When the hinged cover of an outdoor socket is latched, this ring keeps splashes out. Its land is the socket's flat rim, from 26.1 to 28.5 mm radius, except at the bottom, where a drain gutter cuts the inner edge back to 27.25 mm at its corners. Measured forward from that rim, the cover has a ring groove between radii of 25.0 and 26.8 mm, with its floor at 3.5 mm and its walls ending at 1.3 mm. Only a small snap catch and a light hinge spring hold the cover shut, so the ring may push back only lightly. It must stay in the cover through years of opening, at -30 to +50 °C, and be fitted by hand without glue. Yearly need: 20,000.

Because the catch is weak, the ring seals by bending a thin lip instead of squashing a solid section. Silicone keeps that lip supple at -30 °C.

The foot does the holding. It is 2.4 mm wide in a 1.8 mm groove, a squeeze of 25%, and its 49 mm bore stretches 2% over the 50 mm inner wall. It is only 1.65 mm high in a groove 2.2 mm deep, because rubber keeps its volume: squeezed, the foot grows by a third in height and just fills the groove. A foot as high as the groove is deep would grow to 2.9 mm and stand 0.7 mm out of it. The lip would then sit 0.7 mm nearer the rim, and closing the cover would have to bend it by 1.3 mm instead of 0.6 mm, too hard a push for the catch.

From the foot the lip leans outward, thinning from 0.9 mm to 0.5 mm at its tip, measured radially. The free tip reaches 0.6 mm past the rim's plane, so closing the cover bends it flatter. The lean makes it fold outward every time, not buckle.

The tip lands between 27.3 and 27.8 mm radius. That only just clears the drain gutter's corners, but the lip spreads outward, away from them, and has 0.7 mm of rim left there.

It is pressed in a mould that parts at the lip's outer edge, so flash stays off the landing face.

The part in CadQuery (millimetres):

```python
"""Flap seal. z points forward, and the socket's rim lies at z = 34 (RIM), not at 0."""

import cadquery as cq

RIM = 34
FLAP_TOP = 41
FLAP_WALL = 3.5
SPIGOT_R = 25
LIP_GROOVE, LIP_FOOT, LIP_PRESS = 1.8, RIM + 1.3, 0.6


def turned(*points):
    """A profile of (radius, z) revolved about z."""
    return cq.Workplane("XZ").polyline(points).close().revolve(360, (0, 0, 0), (0, 1, 0))


inner, outer, floor, tip = SPIGOT_R - 0.5, SPIGOT_R + LIP_GROOVE + 0.1, FLAP_TOP - FLAP_WALL, RIM - LIP_PRESS
# The foot is drawn free, short of the groove's floor: squeezed in width, it grows to fill the groove.
top = LIP_FOOT + (floor - LIP_FOOT) * LIP_GROOVE / (outer - inner)
seal = turned((inner, top), (inner, LIP_FOOT), (inner + 1, LIP_FOOT), (outer + 0.4, tip), (outer + 0.9, tip),
              (outer + 0.9, tip + 0.3), (outer - 0.5, LIP_FOOT), (outer, LIP_FOOT), (outer, top))

result = seal
```
